This part is the bed of a manual tile cutter. It carries the tile and ties the two end supports together. Measure from its front end (y = 0), its centreline (x = 0) and its top face.

- Length 1,180 mm. Each end enters a support pocket 192.8 mm wide, 26.6 mm high and 6 mm deep.
- A 5 mm end plate is welded inside each end, and to the keel. It rests on the pocket's floor and takes two M5 screws from the support.
- A ridge stands on the centreline, with seven tabs 3 x 16 mm at y = 20 and every 190 mm after.
- A keel is joined under the centreline: a web 25.5 mm high over a 3 mm flange.
- A fence sits on top, with 12 mm dowels at x = ±76 and M5 screws from below at x = ±40, all at y = 59.
- An arm bracket on each flank is held by an M5 screw at y = 353, 12.5 mm below the top.
- Load: 5.9 kN down on the ridge at y = 97.
- Wet, dusty sites; 4,000 a year.

With the keel below, the bed's top works as the compression side of a beam. The load gives 5.9 x 97 x 1,083 / 1,180 = 525 N m. Over the 27.6 mm between top sheet and keel flange that is 19 kN, or 87 MPa in a flat top 182 mm wide and 1.2 mm thick. S355 sheet carries it easily.

At 4,000 a year I laser-cut the blank and fold it on a press brake, with no dedicated tool. All four long bends have one inner radius, 2.5 mm. The section is 192 x 26 mm, with 5 mm sloping shoulders, and drops into the pockets with 0.6 to 0.8 mm to spare.

The ridge's slots are 3.2 mm wide, which holds it within 0.1 mm of centre. One dowel hole is round, at 12.1 mm. The other is 1 mm longer across the bed, so the two never fight. Each flank has a 6.4 mm hole for a clinch nut, because 1.2 mm of sheet is too thin to tap for M5.

CAD program (CadQuery, mm):

```python
"""Base: the front end is at y = 0, the top face at z = 33; z = 0 is the floor."""

from math import radians, tan
import cadquery as cq

SPAN, BASE_W, BASE_H, BASE_Z, SHOULDER = 1180, 192, 26, 33, 5
SHEET, BEND_R = 1.2, 2.5
RIDGE_W = 3
TABS, TAB_L, TAB_PLAY = range(20, SPAN, 190), 16, 0.2  # the ridge's tabs stand in slots of the base
RULE_Y = 59
CLAMP_X = 76
FENCE_SCREW_X = 40
DOWEL_D = 12
DOWEL_PLAY = 0.1
EASE = 1  # of two locating holes, the second is this much longer
ARM_AT = (114.5, 353)
BRACKET_SCREW_Z = 20.5
M5_CLEAR = 5.5
CLINCH_HOLE = 6.4  # for M5 self-clinching nuts


def slope(degrees):
    return tan(radians(degrees))


def both(points):
    """A half outline, followed by its mirror image on the way back."""
    return [*points, *((-x, y) for x, y in reversed(points) if x)]


def channel(inset):
    """The base, filled, inset from its outside."""
    half, cut = BASE_W / 2 - inset, SHOULDER - inset * (1 - slope(22.5))
    top = BASE_Z - inset
    return (
        cq.Workplane("XZ")
        .polyline(both([(half, BASE_Z - BASE_H), (half, top - cut), (half - cut, top)]))
        .close()
        .extrude(-SPAN)
        .edges("|Y")
        .edges("not <Z")
        .fillet(BEND_R + SHEET - inset)
    )


BASE_HOLES = [(-FENCE_SCREW_X, RULE_Y, M5_CLEAR), (FENCE_SCREW_X, RULE_Y, M5_CLEAR), (-CLAMP_X, RULE_Y, DOWEL_D + DOWEL_PLAY)]
BASE_SLOTS = [(CLAMP_X, RULE_Y, DOWEL_D + DOWEL_PLAY, EASE, 0), *((0, y, RIDGE_W + TAB_PLAY, TAB_L, 90) for y in TABS)]  # x, y, width, between centres, turn

base = channel(0).cut(channel(SHEET))

top_plane = cq.Workplane("XY", origin=(0, 0, BASE_Z))
for x, y, d in BASE_HOLES:
    base = base.cut(top_plane.center(x, y).circle(d / 2).extrude(-SHEET))
for x, y, width, length, turn in BASE_SLOTS:
    base = base.cut(top_plane.center(x, y).slot2D(length + width, width, turn).extrude(-SHEET))

base = base.cut(
    cq.Workplane("YZ", origin=(0, ARM_AT[1], BRACKET_SCREW_Z))
    .circle(CLINCH_HOLE / 2)
    .extrude(BASE_W, both=True)
)

result = base
```
